To set a small watch, the wearer pulls this part out by 0.5 mm with a fingernail, turns it between two fingers and pushes it home. Positions run outward from the flat on the case's side.

- Sleeve in the case: 2.2 mm outside, bore 1.6 mm (1.56 at worst), from -2.0 to 0.5 mm.
- Stem from the movement: 0.9 x 0.225 mm thread from -3.7 to -1.9 mm, with the crown pushed in. It must drive in both directions.
- Seal: an O-ring of 1 x 0.4 mm, which must stay in the sleeve's bore at both ends of travel and come out with this part.
- The movement begins at -4.2 mm.
- The case leaves a round recess of 4 mm about the axis.
- Sweat, 3 bar, polished steel all round.
- 3,000 a year.

Fingers need a grip, and a nail needs an edge. The head is 3.2 mm across and 1.4 mm long, with 24 V-shaped flutes 0.18 mm deep. It overhangs the sleeve by 0.5 mm all round, and its underside stands 0.6 mm off the case.

The hub is 1.53 mm, so it still turns in a sleeve of 1.56 mm. A neck 1.0 mm in diameter and 0.55 mm wide carries the O-ring, squeezed by 25%. Its middle lies at -0.525 mm pushed in and -0.025 mm pulled out, both inside the sleeve.

The hub is 3.8 mm long and ends at -3.2 mm, so 1.3 mm of the stem's thread is engaged; cement keeps it from unscrewing. The tapped hole's 0.7 mm drill stops 0.4 mm short of the neck, where it would leave a wall of only 0.15 mm.

It is turned from 316 stainless bar in one piece, knurled, drilled and tapped.

CAD program (FreeCAD, mm):

```python
"""Crown. The fluted head stands on z = 0; the hub below it carries the O-ring and is tapped for the stem."""

import FreeCAD as App
import Part
from FreeCAD import Vector

LEAD = 0.1
STEM_D = 0.9
CROWN_D = 3.2
CROWN_L = 1.4
CROWN_EDGE = 0.1
FLUTES, FLUTE_DEEP = 24, 0.18  # a straight knurl
HUB_D, HUB_L, HUB_DRILL, HUB_DRILL_L, HUB_TAP_L = 1.53, 3.8, 0.7, 2, 1.65  # tapped for the 0.9 stem
CROWN_SEAL_D = 1
NECK_W = 0.55
NECK_AT = 0.85

head = Part.makeCylinder(CROWN_D / 2, CROWN_L)
head = head.makeChamfer(CROWN_EDGE, [e for e in head.Edges if e.BoundBox.ZMin > CROWN_L / 2])

# V-shaped
r = CROWN_D / 2
outline = Part.makePolygon([
    Vector(r + FLUTE_DEEP, 0, 0),
    Vector(r, FLUTE_DEEP, 0),
    Vector(r - FLUTE_DEEP, 0, 0),
    Vector(r, -FLUTE_DEEP, 0),
    Vector(r + FLUTE_DEEP, 0, 0),
])
flute = Part.Face(outline).extrude(Vector(0, 0, CROWN_L))
flutes = [flute.rotated(Vector(0, 0, 0), Vector(0, 0, 1), i * 360 / FLUTES) for i in range(FLUTES)]

neck_bottom = Vector(0, 0, -NECK_AT - NECK_W)
neck = Part.makeCylinder(HUB_D / 2, NECK_W, neck_bottom).cut(
    Part.makeCylinder(CROWN_SEAL_D / 2, NECK_W, neck_bottom)
)

hub_end = Vector(0, 0, -HUB_L)
hub = Part.makeCylinder(HUB_D / 2, HUB_L, hub_end)
hub = hub.makeChamfer(2 * LEAD, [e for e in hub.Edges if e.BoundBox.ZMax < -HUB_L / 2])
hub = hub.cut(neck)
hub = hub.cut(Part.makeCylinder(HUB_DRILL / 2, HUB_DRILL_L, hub_end))
hub = hub.cut(Part.makeCylinder(STEM_D / 2, HUB_TAP_L, hub_end))

result = head.cut(flutes).fuse(hub)
Part.show(result)
```
